- Turns three eccentrics that work an engine's intake valves, and brings them oil. It runs at up to 3,750 rpm.
- Distances run rearward from its front end.
- Drive hub: 17.5 mm blind bore over the first 44 mm; 6 mm cross pin at 36 mm; oil enters at 4 mm through two opposite holes, in line with that pin, from a groove round the upper half of the front bearing.
- Eccentrics: 17.5 mm bores; 6 mm cross pins, in line with the throws, at 117, 225 and 333 mm, turned 20°, -100° and 140° from the hub's, clockwise seen from the front. Each takes oil 12.9 mm behind its pin, on the side away from its throw.
- Three swinging cams with 17.5 mm bores ride on it, carried in bearings at 76, 184 and 292 mm.
- Rear bearing at 354 to 375 mm; a collar's 6 mm pin at 380 mm.
- Torque 35 N m; each eccentric pushes sideways with up to 3.5 kN.
- 50,000 a year.

Every neighbour has the same 17.5 mm bore and must be threaded on, so the shaft is one plain diameter, 17.46 mm, with small leads at its ends. That makes it a length of hardened shaft-steel tube: sawn, cross-drilled and ground.

The 10 mm bore is the oil way. The front hub closes one end; a 12 mm cup plug, in a seat 5 mm deep, closes the other. With two opposite inlets, one always faces the feed. 

Torque gives about 52 MPa where a cross hole cuts both walls. Bending governs. Taken as resting freely on cam bearings 108 mm apart, 3.5 kN in the middle gives 95 N m, or about 200 MPa. At the pin hole, 13 mm away, 72 N m on the cut section gives about 300 MPa. The 3 mm oil outlet, mid-span, lies on the stretched side; both holes need a fatigue test.

The pin holes are reamed to 5.99 mm, so the pins press in. Hardened dowel pins are themselves 0.004 to 0.012 mm oversize, and 210,000 MPa × 0.014 / (2 × 6) gives about 245 MPa of tension round the hole, before any bending; the largest pins give about 385 MPa. Holes 0.03 mm undersize would be too tight, with 600 MPa or more. Each pin also passes through the drive hub, an eccentric or the rear collar, so the designers of those are asked for 5.99 mm holes too.

The part in OpenSCAD (millimetres):

```openscad
/*
Drive shaft. Its bore takes oil from the front bearing to the three eccentrics.

It lies along y, with its front end at y = 184 and the middle cam's bearing at y = 0. The hub's pin lies at 60 degrees.
*/

$fn = 96;

PITCH = 108;
CYLINDERS = [PITCH, 0, -PITCH];
PLAY = 0.04;
REAM = 0.03;
PIN_REAM = 0.01;  // less for the cross pins' holes, as hardened pins are themselves oversize
SHAFT_D = 17.5;
SHAFT_BORE = 10;
SHAFT_ENDS = [-208, 184];
END_PLUG_D = 12;
PHASES = [80, -40, 200];
CROSS_PIN_D = 6;
OIL_HOLE_D = 3;
DISC_ENDS = [-60.2, -47.5];
DISC_Y = (DISC_ENDS[0] + DISC_ENDS[1]) / 2;
CROSS_PIN_Y = -41;
NOSE_PIN_Y = 148;
NOSE_PIN_ANGLE = 60;
COLLAR_PIN_Y = -196;
OIL_FEED = [-5, 180];
OIL_FRONT = OIL_FEED[1];

function shaft_profile(lead = 0.25) =
    let (r = (SHAFT_D - PLAY) / 2, rear = SHAFT_ENDS[0], front = SHAFT_ENDS[1])
    [[r - lead, rear], [r, rear + 2 * lead], [r, front - 2 * lead], [r - lead, front]];

function cross_pins() = concat(
    [for (i = [0 : len(CYLINDERS) - 1]) [CYLINDERS[i] + CROSS_PIN_Y, PHASES[i]]],
    [[NOSE_PIN_Y, NOSE_PIN_ANGLE], [COLLAR_PIN_Y, 80]]
);

// Two inlets, so that one always faces the bearing's groove, and an outlet on the unloaded side of each eccentric
function shaft_oil_holes() = concat(
    [for (side = [0, 180]) [OIL_FRONT, NOSE_PIN_ANGLE + side]],
    [for (i = [0 : len(CYLINDERS) - 1]) [CYLINDERS[i] + DISC_Y, PHASES[i] + 180]]
);

// Places its children on the drive shaft's axis, with their z facing along the angle.
module across(y, angle) {
    translate([0, y, 0]) rotate([0, 90 - angle, 0]) children();
}

module cross_hole(y, angle) {
    across(y, angle) cylinder(d = CROSS_PIN_D - PIN_REAM, h = 40, center = true);
}

// From the axis outward.
module oil_hole(y, angle) {
    across(y, angle) cylinder(d = OIL_HOLE_D, h = 20);
}

module shaft() {
    rear = SHAFT_ENDS[0];
    plug = (END_PLUG_D - REAM) / 2;
    difference() {
        rotate([-90, 0, 0])
            rotate_extrude()
                polygon(concat(shaft_profile(), [
                    [SHAFT_BORE / 2, SHAFT_ENDS[1]],
                    [SHAFT_BORE / 2, rear + 5.6],
                    [plug, rear + 5],
                    [plug, rear]
                ]));
        for (p = cross_pins()) cross_hole(p[0], p[1]);
        for (p = shaft_oil_holes()) oil_hole(p[0], p[1]);
    }
}

shaft();
```
